- One half of the gearbox in a toy's foot, the same piece for left and right; it holds a small motor and three gear shafts. A lid closes it at the seam.
- Datum: the floor under the seam; x from the seam into this half, y back, z up.
- Motor: 20.4 mm across, flats 15.4 mm apart above and below, 25.1 mm long, front at y -3, axis at x 0, z 13; 6.15 mm bosses at both ends; solder tags near its back.
- Steel gear pins, 2 x 14 mm, centred on the seam at (y, z) = (9, 13) and (15.8, 18.9). Rotating axle: 2 mm, at (21, 11).
- Gears: 13.1, 14.7 and 15.7 mm across on these centres; hubs end at x 5.2. Wheel starts at x 8.3.
- Lid screws: 2.3 x 8 mm, from the lid's side.
- The foot clamps the case at (-14.2, 26) and (27.3, 25.1), with 1.5 mm on this side.
- Load: up to 33 N on the axle here.
- 400,000 a year, at a low price.

Separate bushes would cost money in every foot, so the case itself is the bearing. Acetal runs well on steel: the axle turns in a greased 2.12 mm bore, 2.7 mm long, and 33 N on 2 x 2.7 mm is about 6 MPa. The two gear pins sit in 2.04 mm blind holes and cannot escape once the lid is on.

Bosses stand 0.1 mm off the gears' hubs and keep the train in line. The walls are 1 mm and follow the gears' rounds, and the outer face lies at x 8, 0.3 mm inside the wheel.

The motor drops into a cradle that fits its flats, so it cannot turn, and seats at both ends take its bosses. Windows leave room for the tags and for cooling. Two posts reach 1.5 mm past the seam for the lid's screws, and two ears, 1.5 mm thick, lie at the foot's clamping points. The whole half is moulded with one straight pull.

The part in CadQuery (millimetres):

```python
"""Gear case."""

import math
import cadquery as cq

RIB_DRAFT = 0.6
SHUT_DRAFT = 4  # where the halves of a mould shut on each other along its pull
PLAY = 0.1
LONG = 8
POST_D = 4.6
PILOT_D = 1.85
CLEAR_D = 2.5
WELL_FLOOR = 1.6  # a screw sits in a well, whose foot takes the post of the other half
STEEL_RUN = 0.12
RUN = 0.2  # the motor's play along its axis
CASE_EARS, EAR_T = [(-14.2, 26), (27.3, 25.1)], 1.5  # (y, z) of the ears, where the foot's screws pass, and their thickness
MOTOR_D = 20.4
MOTOR_FLATS = 15.4
MOTOR_L = 25.1
MOTOR_BOSS = 6.15
MOTOR_Y = -3
MOTOR_Z = 13
MODULE = 0.5
PINION = 8
SECOND_TEETH = 28
OUTPUT_TEETH = 30
WHEEL_D = 22
AXLE_D = 2
GEAR_PIN_L = 14
CROWN_AT, AXLE_AT = (9, MOTOR_Z), (21, WHEEL_D / 2)
CASE_X, CASE_WALL, HUB_X = 8, 1, 5.2
CASE_SCREWS = [(0.9, z, -1.5) for z in (6.6, 19.6)]


def tan(degrees):
    return math.tan(math.radians(degrees))


def prism(u0, u1, v0, v1, w0, w1, grow=0, draft=0, radius=0):
    """The oblong at w0, offset by grow, carried to w1; with a draft it narrows on the way."""

    def section(w, grow):
        sketch = cq.Sketch().rect(u1 - u0 + 2 * grow, v1 - v0 + 2 * grow)
        if radius:
            sketch = sketch.vertices().fillet(radius + grow)
        return sketch.moved(cq.Location(cq.Vector(0, 0, w)))

    return (
        cq.Workplane("YZ", origin=(0, (u0 + u1) / 2, (v0 + v1) / 2))
        .placeSketch(section(w0, grow), section(w1, grow - (w1 - w0) * tan(draft)))
        .loft(ruled=True)
    )


def pocket(u0, u1, v0, v1, w0, w1, play=PLAY, draft=RIB_DRAFT):
    """A drafted pocket, open at w0, that leaves this play round the outline at its floor w1."""
    return prism(u0, u1, v0, v1, w0, w1, play + (w1 - w0) * tan(draft), draft)


def peg(u, v, d, w0, w1, draft=0):
    """A round of diameter d at w0 that runs to w1; with a draft it narrows on the way (widens, if negative)."""
    plane, length = cq.Plane((w0, u, v), (0, 0.8, 0.6), (1, 0, 0)), w1 - w0
    if not draft:
        return cq.Workplane(plane).circle(d / 2).extrude(length)
    cone = cq.Solid.makeCone(d / 2, d / 2 - length * tan(draft), length)
    return cq.Workplane(obj=cone.moved(plane.location))


def barrel(d, y0, y1):
    """A round on the motor's axis."""
    return cq.Workplane(cq.Plane((0, y0, MOTOR_Z), (0.8, 0, 0.6), (0, 1, 0))).circle(d / 2).extrude(y1 - y0)


def strut(a, b, width):
    """The outline of a bar from a to b."""
    a, b = cq.Vector(*a), cq.Vector(*b)
    out = (b - a).normalized().cross(cq.Vector(0, 0, 1)) * (width / 2)
    return [(p.x, p.y) for p in (a + out, b + out, b - out, a - out)]


def second_at():
    """The second gear's pin: at its centre distances from the crown gear and from the axle."""
    a, b = cq.Vector(*CROWN_AT), cq.Vector(*AXLE_AT)
    near, far, apart = MODULE * (PINION + SECOND_TEETH) / 2, MODULE * (PINION + OUTPUT_TEETH) / 2, (b - a).Length
    along, way = (near ** 2 - far ** 2 + apart ** 2) / (2 * apart), (b - a).normalized()
    spot = a + way * along + cq.Vector(0, 0, 1).cross(way) * math.sqrt(near ** 2 - along ** 2)
    return spot.x, spot.y


def case_body(grow=0):
    """The gear chamber and the motor's cradle; grown by the wall it is the outside."""
    depth = CASE_X - CASE_WALL + grow
    body = prism(MOTOR_Y + CASE_WALL, 17, 4.3, 21.9, 0, depth, grow, 1, radius=0.5)
    for centre, teeth in ((second_at(), SECOND_TEETH), (AXLE_AT, OUTPUT_TEETH)):
        body = body.union(peg(*centre, MODULE * teeth + 2 + 2 * grow, 0, depth, 1))
    flats = pocket(MOTOR_Y - MOTOR_L - RUN, MOTOR_Y, MOTOR_Z - MOTOR_FLATS / 2, MOTOR_Z + MOTOR_FLATS / 2, 0, 12, grow)
    return body.union(flats.intersect(barrel(MOTOR_D + PLAY + 2 * grow, -35, 5)))


def case_ways():
    """Windows for the motor's tags and for its cooling, and the seats of its two bosses."""
    back = MOTOR_Y - MOTOR_L
    return [
        pocket(back - 3, back + 6.5, MOTOR_Z - 10, MOTOR_Z - 5.6, -1, 12, 0, SHUT_DRAFT),
        pocket(back - 3, back + 6.5, MOTOR_Z + 5.6, MOTOR_Z + 10, -1, 12, 0, SHUT_DRAFT),
        prism(back + 4, MOTOR_Y - 3.5, MOTOR_Z - 4.2, MOTOR_Z + 4.2, 5, 13, 0, 1, radius=1.5),
        barrel(MOTOR_BOSS + PLAY, back - 3, MOTOR_Y + 1.5),
    ]


half = case_body(CASE_WALL)
for u, v in CASE_EARS:
    bar = cq.Workplane("YZ").polyline(strut((u, v), (min(u, AXLE_AT[0]), 16), POST_D)).close().extrude(EAR_T)
    half = half.union(peg(u, v, POST_D + 1, 0, EAR_T)).union(bar)

# the room, but for the bosses and posts that stand in it
room = case_body()
for centre in (CROWN_AT, second_at(), AXLE_AT):
    room = room.cut(peg(*centre, 4.2, HUB_X + PLAY, 9, -RIB_DRAFT))
for u, v, w in CASE_SCREWS:
    room = room.cut(peg(u, v, POST_D, w, w + 36, -1))
half = half.cut(room)

# the posts reach past the parting
for u, v, w in CASE_SCREWS:
    half = half.union(peg(u, v, POST_D, w, 0, -1))

for way in case_ways():
    half = half.cut(way)
for centre in (CROWN_AT, second_at()):
    half = half.cut(peg(*centre, AXLE_D + 0.04, 0, GEAR_PIN_L / 2 + PLAY))
half = half.cut(peg(*AXLE_AT, AXLE_D + STEEL_RUN, 0, 10))
for u, v in CASE_EARS:
    half = half.cut(peg(u, v, CLEAR_D, -1, 3))
for u, v, w in CASE_SCREWS:
    half = half.cut(peg(u, v, PILOT_D + 0.06, w - 0.5, w + LONG - WELL_FLOOR + 0.6, 0.5))

result = half
```
